One screw holds a cinema camera to a drone's metal platform, so the camera could twist or get scratched. A layer between the two should prevent both. All positions in mm from the platform's centre line, y rearward.
- Platform: 60 wide from y -59 to -15, then 49.8 wide to y 41. Two fingers, x 6 to 17 on either side, run on to y 56. The gap between them starts at y 37.
- Flush screw heads, 4.5 across, at (±27, -54) and (±27, -37) must stay within reach.
- The 1/4-20 camera screw comes up through 6.5 holes at (0, -40), (0, 21), (±15, -9) and (±15, 13), or through a slot on the centre line from y -32 to 13.
- The camera weighs 1.2 kg and presses with 47 N in a landing.
- Outdoor use from -10 to 40 °C; 200 a year and no press tool.

Rubber grips both faces and spares the camera's finish. EPDM stays soft at -10 °C and stands sunlight. It is laser-cut from 2 mm sheet, which needs no tool, and glued down.

The front is 46 mm wide, so its edge stays 1.8 mm inside the screw heads. Behind them the pad widens to 49 mm, 0.4 mm inside the platform's edge on each side. It covers the fingers to their ends.

Three long windows, 7.6 mm wide, replace single holes. The middle one clears the slot and both holes on the centre line, and each outer one clears the two holes on its side. The camera can then be moved to any place without cutting the pad. Behind the middle window, which ends at y 25, the pad is left whole. The platform is solid there, so a round hole at y 31, say, would serve no screw and only take away grip.

The part in FreeCAD (millimetres):

```python
"""Camera pad."""

import FreeCAD as App
import Part
from FreeCAD import Vector

PLATFORM_HALF = 24.9
PLATFORM_FRONT = -59
WING_REAR = -15
FINGER_IN, FINGER_OUT, FINGER_END, FORK_Y = 6, 17, 56, 37
PLATFORM_R = 2.2
PAD_T, PAD_WAIST, PAD_REAR, PAD_WINDOW_W, PAD_WINDOWS = 2, 23, 32, 7.6, [(0, -53.5, 25), (-15, -34, 16.5), (15, -34, 16.5)]


def symmetric(points):
    """A right half and its mirror image, as one outline."""
    return list(points) + [(-x, y) for x, y in reversed(points) if x]


def round_upright(solid, radius):
    upright = [e for e in solid.Edges if e.BoundBox.ZLength > PAD_T / 2]
    return solid.makeFillet(radius, upright)


def polygon(points, radius):
    corners = [Vector(x, y, 0) for x, y in points]
    face = Part.Face(Part.makePolygon(corners + corners[:1]))
    return round_upright(face.extrude(Vector(0, 0, PAD_T)), radius)


def fingers(shoulder):
    return [(FINGER_OUT, shoulder), (FINGER_OUT, FINGER_END), (FINGER_IN, FINGER_END), (FINGER_IN, FORK_Y)]


pad = polygon(symmetric([(PAD_WAIST, PLATFORM_FRONT), (PAD_WAIST, WING_REAR - 2), (PLATFORM_HALF - 0.4, WING_REAR), (PLATFORM_HALF - 0.4, PAD_REAR), *fingers(PAD_REAR)]), PLATFORM_R)
for x, start, end in PAD_WINDOWS:
    window = Part.makeBox(PAD_WINDOW_W, end - start, PAD_T, Vector(x - PAD_WINDOW_W / 2, start, 0))
    pad = pad.cut(round_upright(window, 3))

result = pad
Part.show(result)
```
